This part passes torque from a mower's gear shaft into its plastic drive wheel. Stations are in mm along the axle, outward from the seat inside the mower's body that the gearmotor's output flange bears on; the gearmotor's own front face lies at −9.

- Shaft: Ø11.96 up to station 32, then tapering into a hexagon 9.95 across flats, full from 36 to 48.5; a round end, Ø9.9, runs on to 51 and has an M6 thread 16 deep.
- An M6 x 16 bolt with a 1.6 mm washer holds the wheel on; it needs at least 9 mm of thread in the shaft.
- A fixed collar ends at station 21.
- Wheel body: glass-filled nylon, with room for this part up to Ø26 and out to station 56. It must neither turn nor slide on it.
- Torque: 15 N m peak, both ways. Radial load: 150 N.
- Wet grass, mud and fertiliser.
- 6,000 a year.

Nylon straight on the shaft would see about 73 MPa at the hexagon's corners at 15 N m, and would wear loose. A metal hub spreads the torque over a larger hexagon.

It is cut from 19 mm hexagon bar in 303 stainless, which resists rust and machines freely. The bar's own flats drive the nylon moulded over them. Over 28.5 mm of length the corner pressure drops to 15,000 / (2 × 5.5² × 28.5) = about 9 MPa. A groove 3 mm wide, turned to Ø17, stops the wheel from sliding off.

Inside, a Ø12 bore rides on the round shaft and takes the radial load. A broached 10 mm hexagon beyond it takes the torque. The floor is 3.5 mm thick and is clamped between washer and shaft end, so bolt tension never reaches the plastic. That leaves 16 − 1.6 − 3.5 = 10.9 mm of bolt in the shaft.

The model, in FreeCAD:

```python
"""Wheel hub. The round carries the wheel, the hexagon drives it, and the bolt draws the floor onto the shaft's end."""

import math
import FreeCAD as App
import Part
from FreeCAD import Vector

LEAD_IN = 0.5
SHAFT_D, SHAFT_HEX, SHAFT_END, HEX_FROM, HEX_TO = 12, 10, 51, 36, 49
WHEEL_HUB_FLATS, WHEEL_HUB_GROOVE = 19, (17, 37, 40)  # the steel hub that the wheel is moulded over
HUB_AT = 23
WHEEL_WALL = 3.5


def rod(d, z0, z1):
    return Part.makeCylinder(d / 2, z1 - z0, Vector(0, 0, z0))


def spun(*profile):
    """A body of revolution about z from (r, z)."""
    parts = []
    for (r0, z0), (r1, z1) in zip(profile, profile[1:]):
        if r0 == r1:
            parts.append(rod(2 * r0, z0, z1))
        else:
            parts.append(Part.makeCone(r0, r1, z1 - z0, Vector(0, 0, z0)))
    return parts[0].multiFuse(parts[1:]).removeSplitter()


WHEEL_HUB_END = SHAFT_END + WHEEL_WALL
WHEEL_HUB_BORE = [(SHAFT_D / 2 + LEAD_IN, HUB_AT), (SHAFT_D / 2, HUB_AT + LEAD_IN), (SHAFT_D / 2, HEX_FROM - 1), (SHAFT_HEX / 2, HEX_FROM)]


def wheel_hub_blank():
    groove_d, start, end = WHEEL_HUB_GROOVE
    groove = ring(groove_d, 2 * WHEEL_HUB_FLATS, end - start).translated(Vector(0, 0, start))
    return hexagon(WHEEL_HUB_FLATS, HUB_AT, WHEEL_HUB_END).cut(groove)


def ring(bore, outside, length):
    return rod(outside, 0, length).cut(rod(bore, 0, length))


def hexagon(flats, z0, z1):
    radius = flats / 2 / math.cos(math.radians(30))
    corners = [Vector(radius * math.cos(math.radians(a)), radius * math.sin(math.radians(a)), z0) for a in range(0, 360, 60)]
    return Part.Face(Part.makePolygon(corners + corners[:1])).extrude(Vector(0, 0, z1 - z0))


hub = wheel_hub_blank()
hub = hub.cut([spun(*WHEEL_HUB_BORE, (SHAFT_HEX / 2, SHAFT_END)), hexagon(SHAFT_HEX, HEX_FROM - 1, HEX_TO), rod(6.6, SHAFT_END, WHEEL_HUB_END)])

result = hub.removeSplitter()
Part.show(result)
```
